Heights count from this part's outer face, which stands on the user's adapter plate; its inner face, at 20 mm, closes the 57 mm cylinder of an air gripper 80 mm across at this joint, of which 1,200 are built a year. Inside, it carries seven springs, 14.3 mm across, on a 36 mm circle, with their lower ends at 1.8 mm and 704 N together at most, and it stops the piston, whose flat rear face is 54.4 mm across, at 19.2 mm; the piston's 18 mm hub then reaches down to 15 mm and its 10 mm screw head to 9 mm. It must hold 6.5 bar behind a 1 mm rubber gasket with a 58 mm bore, take three M8 screws from below or three M6 from above on a 70 mm circle, and two 5 mm dowels from below, and join two M3 air ports in its outer face to the housing's two drillings, 33.3 mm from the centre; the one that opens the jaws also feeds the spring room. Two 4 mm magnetic switches slide in from below, 35 mm from the centre, to read a magnet in the piston, and two 8 mm inductive switches run down its side, 40.5 mm from the centre, under brackets on the housing.

The cover is a pressure lid, a spring seat and a mounting foot in one. I turn it from 7075-T6 bar, mill and drill it from both faces, ream the dowel and pin holes, and hard anodise it with these plugged: a layer of 0.03 mm would narrow them by as much, and the pins have only 0.02 mm of play.

Each spring stands in a pocket 14.8 mm wide and 14.2 mm deep, which keeps it upright and leaves a 1.8 mm floor backed by the adapter plate. A 52 mm hollow lets air spread under the piston and leaves a ring 1.2 mm wide as its stop. A 19 mm well clears hub and screw head, the head by 1 mm.

The gasket lies in a recess 0.8 mm deep, so the metal faces meet and set its squeeze. Air and springs push with 0.65 × 2,642 + 704 = 2,420 N, or about 300 N on each of eight M3 screws. Two 3 mm pins set 176° apart locate the cover and let it fit one way only.

The springs are 27.5 mm longer when free and push with 546 N even with the jaws open, while the M3 screws reach only 6 mm into the housing. Undone by its screws alone, the cover would fly off: the joint is closed, and opened again, only in a press or by nuts on three M6 rods through the mounting holes.

CAD program (CadQuery, mm):

```python
"""Rear cover."""

import math
import cadquery as cq

JAWS = (90, 210, 330)  # directions of the gripper's jaws
FLANKS = (30, 150, 270)  # directions midway between them, where the mounting holes lie
SENSED = JAWS[1:]  # directions in which an inductive switch runs down the cover's side
EDGE = 0.3  # broken edges and lead-ins
CLEAR = {2.5: 2.9, 3: 3.4, 6: 6.4}
POINT = 140  # of the drills
BARREL_D = 80
JOINT_Z = 20
MOUNT_R, MOUNT_D, MOUNT_THREAD, MOUNT_DEPTH = 35, 6.8, 8, 12  # M6 from above, or M8 from the rear
PORT_A, PORT_B = 255, 285
AIR_D, AIR_R = 2.5, 33.3  # upright drillings
DIRECT_THREAD = 4.5  # M3 ports in the mounting face; their O-rings lie in the user's adapter plate
FEED_W, FEED_Z = 3.4, 17  # groove from drilling A to the spring room
COVER_EDGE = 0.5
CUP_D, CUP_Z, WELL_D, WELL_Z = 52, 16, 19, 8  # the well takes the piston's hub and screw
GASKET_SEAT = 0.8
GASKET_SEAT_D = 62
GASKET_TAB_W = 27.4
STOP_Z = JOINT_Z - GASKET_SEAT
SCREW_R, SCREW_ANGLES = 34.5, (12, 62, 118, 168, 192, 242, 298, 348)
SCREW_SEAT_D = 6
SCREW_SEAT_Z = 6
PIN_ANGLES = (0, 176)
PIN_D = 3
PIN_HOLE = 5.2
PIN_PLAY = 0.02
DOWEL_ANGLES, DOWEL_D, DOWEL_DEPTH = (0, 180), 5, 6  # H7, for the adapter plate
SWITCH_X, SWITCH_Y, SWITCH_D, SWITCH_SLIT = 35, 3.5, 4.2, 2.6
SEAT_FLAT_X = 38
SENSOR_X = 40.5
SENSOR_PASS_D = 8.3
SPRINGS = 7
SPRING_R = 18
SPRING_SEAT_D = 14.8
SPRING_LOW = 1.8
SPRING_ANGLES = [JAWS[0] + 360 * (k + 0.5) / SPRINGS for k in range(SPRINGS)]  # the magnet lies between two seats


def polar(r, angle, across=0):
    """x and y of a point r out in the direction angle, and across to its left."""
    c, s = math.cos(math.radians(angle)), math.sin(math.radians(angle))
    return r * c - across * s, r * s + across * c


def ring(r, angles):
    """Points r out in each of the directions."""
    return [polar(r, a) for a in angles]


def cone_of(d):
    """Height of a drill's point."""
    return d / 2 / math.tan(math.radians(POINT / 2))


def hole(points, z, *steps, up=False, point=True, lead=0):
    """A stepped hole down (or up) from height z at each point, to subtract.

    steps: (diameter, depth), widest first; lead: its chamfer.
    """
    mouth = steps[0][0] / 2
    outline, top = [(0, 0), (mouth + lead, 0)], lead
    for d, depth in steps:
        outline += [(d / 2, -top), (d / 2, -depth)]
        top = depth
    outline.append((0, -top - point * cone_of(steps[-1][0])))
    tool = cq.Workplane("XZ").polyline(list(dict.fromkeys(outline))).close().revolve(360, (0, 0, 0), (0, 1, 0))
    if up:
        tool = tool.rotate((0, 0, 0), (1, 0, 0), 180)
    solid = tool.val()
    return (
        cq.Workplane("XY", origin=(0, 0, z))
        .pushPoints(points)
        .eachpoint(lambda loc: solid.moved(loc), useLocalCoordinates=True)
    )


barrel, cup = BARREL_D / 2, CUP_D / 2
cover = (
    cq.Workplane("XZ")
    .polyline([
        (0, 0), (barrel - COVER_EDGE, 0), (barrel, COVER_EDGE), (barrel, JOINT_Z - 0.2), (barrel - 0.2, JOINT_Z),
        (cup, JOINT_Z), (cup, CUP_Z), (WELL_D / 2, CUP_Z), (WELL_D / 2, WELL_Z), (0, WELL_Z),
    ])
    .close()
    .revolve(360, (0, 0, 0), (0, 1, 0))
)

# Flats and sensor grooves under the brackets, and the slots for the magnetic switches
flat = cq.Workplane("XY").box(barrel, barrel, JOINT_Z, centered=(False, True, False)).translate((SEAT_FLAT_X, 0, 0))
for a in SENSED:
    cover = cover.cut(flat.rotate((0, 0, 0), (0, 0, 1), a))
cover = (
    cover.copyWorkplane(cq.Workplane("XY"))
    .pushPoints(ring(SENSOR_X, SENSED))
    .circle(SENSOR_PASS_D / 2)
    .cutThruAll()
    .pushPoints([polar(SWITCH_X, JAWS[0], side * SWITCH_Y) for side in (1, -1)])
    .circle(SWITCH_D / 2)
    .cutThruAll()
    .pushPoints([polar((SWITCH_X + barrel) / 2, JAWS[0], side * SWITCH_Y) for side in (1, -1)])
    .rect(SWITCH_SLIT, barrel - SWITCH_X)
    .cutThruAll()
)

# Gasket seat, whose floor is the piston's lower stop, and the groove that feeds the spring room
seat = (
    cq.Workplane("XY", origin=(0, 0, STOP_Z))
    .circle(GASKET_SEAT_D / 2)
    .extrude(GASKET_SEAT)
    .center(0, -barrel)
    .rect(GASKET_TAB_W, BARREL_D)
    .extrude(GASKET_SEAT)
)
feed = (
    cq.Workplane("XY", origin=(0, 0, FEED_Z))
    .transformed(rotate=(0, 0, PORT_A))
    .center(cup, 0)
    .slot2D(2 * (AIR_R - cup) + FEED_W, FEED_W)
    .extrude(STOP_Z - FEED_Z)
)
cover = cover.cut(seat).cut(feed)
cover = cover.cut(hole(ring(SPRING_R, SPRING_ANGLES), CUP_Z, (SPRING_SEAT_D, CUP_Z - SPRING_LOW), point=False, lead=EDGE))
cover = cover.cut(hole(ring(SCREW_R, PIN_ANGLES), JOINT_Z, (PIN_D + PIN_PLAY, PIN_HOLE), (PIN_D - 0.2, PIN_HOLE + 1), lead=EDGE))

# Mounting face: three M8 on a 70 mm circle, two dowel holes 5 H7, two direct ports M3
cover = cover.cut(hole(ring(SCREW_R, DOWEL_ANGLES), 0, (DOWEL_D, DOWEL_DEPTH), (DOWEL_D - 0.2, DOWEL_DEPTH + 1), up=True, lead=EDGE))
cover = cover.copyWorkplane(cq.Workplane("XY"))
for points, wide, depth, narrow in (
    (ring(MOUNT_R, FLANKS), MOUNT_THREAD, MOUNT_DEPTH, MOUNT_D),
    (ring(AIR_R, (PORT_A, PORT_B)), 3, DIRECT_THREAD, AIR_D),
    (ring(SCREW_R, SCREW_ANGLES), SCREW_SEAT_D, SCREW_SEAT_Z, CLEAR[3]),
):
    cover = (
        cover.pushPoints(points)
        .circle(wide / 2)
        .cutBlind(depth)
        .pushPoints(points)
        .circle(narrow / 2)
        .cutThruAll()
    )

result = cover
```
